- The bar joins two swinging plates of a mug press and takes the thrust of the pressure screw at its middle.
- Swinging plates: 3 mm thick, inner faces 116 mm apart. Each is fixed by two M5 x 12 screws, 15 mm apart, one above and one below the screw's axis.
- The plates' heads are 16 mm wide along the screw's axis and reach 17 mm above it.
- Threaded steel bush: a press fit of 14 mm diameter at the middle of the bar, with a 17 mm collar on the side that faces the heater. The thrust pushes the collar against the bar.
- Worst thrust: 1,600 N, after a forced closing; 350 N in normal use.
- Warm, dry surroundings, in plain view of the user.
- 2,000 a year.

The bar is a beam loaded at its middle, with its largest hole just there. A 12 x 28 mm section of 6061-T6 leaves 14 mm of height beside the 14 mm bore. Between the surface grooves it is 11 mm thick, so the worst stress is 1,600 x 116/4 / (14 x 11²/6) = 164 MPa, below the alloy's yield of about 240 MPa.

An extrusion gives the section and its fine lengthwise grooves in one go. The bar is then sawn to 116 mm, which sets the plates' distance, and powder coated. The bore is reamed for the press fit. The outer grooves lie 10 mm from the axis, so the collar, 8.5 mm in radius, stays clear of them.

Each end has two M5 threads 11 mm deep, for the 9 mm of screw that passes the plate. Two screws an end also stop the bar from turning.

CAD program (FreeCAD, mm):

```python
"""Crossbar."""

import FreeCAD as App
import Part
from FreeCAD import Vector

SIDES = (-1, 1)
PITCH = {3: 0.5, 4: 0.7, 5: 0.8, 6: 1, 10: 1.5}
INNER_W = 116
M5_TAP = 11
HEAD_PITCH = 15
CROSS_T, CROSS_H, CROSS_GROOVES = 12, 28, (-10, 0, 10)
BUSH_D = 14


def blind(d, depth):
    """A tapped hole that goes down from z = 0: the thread, then the rest of the drilled hole."""
    core, drilled = (d - PITCH[d]) / 2, depth + 2 * PITCH[d]
    down = Vector(0, 0, -1)
    thread = Part.makeCylinder(d / 2, depth, Vector(0, 0, 0), down)
    drill = Part.makeCylinder(core, drilled - depth, Vector(0, 0, -depth), down)
    tip = Part.makeCone(core, 0, 0.6 * core, Vector(0, 0, -drilled), down)
    return thread.multiFuse([drill, tip])


grooves = [
    Part.makeCylinder(0.5, INNER_W, Vector(-INNER_W / 2, y, z), Vector(1, 0, 0))
    for y, z in [(y, s * CROSS_T / 2) for s in SIDES for y in CROSS_GROOVES] + [(s * CROSS_H / 2, 0) for s in SIDES]
]

bar = Part.makeBox(INNER_W, CROSS_H, CROSS_T, Vector(-INNER_W / 2, -CROSS_H / 2, -CROSS_T / 2))
bar = bar.makeFillet(0.6, [e for e in bar.Edges if abs(e.tangentAt(e.FirstParameter).x) > 0.99])
bar = bar.cut(Part.makeCylinder(BUSH_D / 2, CROSS_T + 2, Vector(0, 0, -CROSS_T / 2 - 1)))
for groove in grooves:
    bar = bar.cut(groove)

for end in SIDES:
    tap = blind(5, M5_TAP).rotated(Vector(0, 0, 0), Vector(0, 1, 0), end * 90)
    for s in SIDES:
        bar = bar.cut(tap.translated(Vector(end * INNER_W / 2, s * HEAD_PITCH / 2, 0)))

result = bar.removeSplitter()
Part.show(result)
```
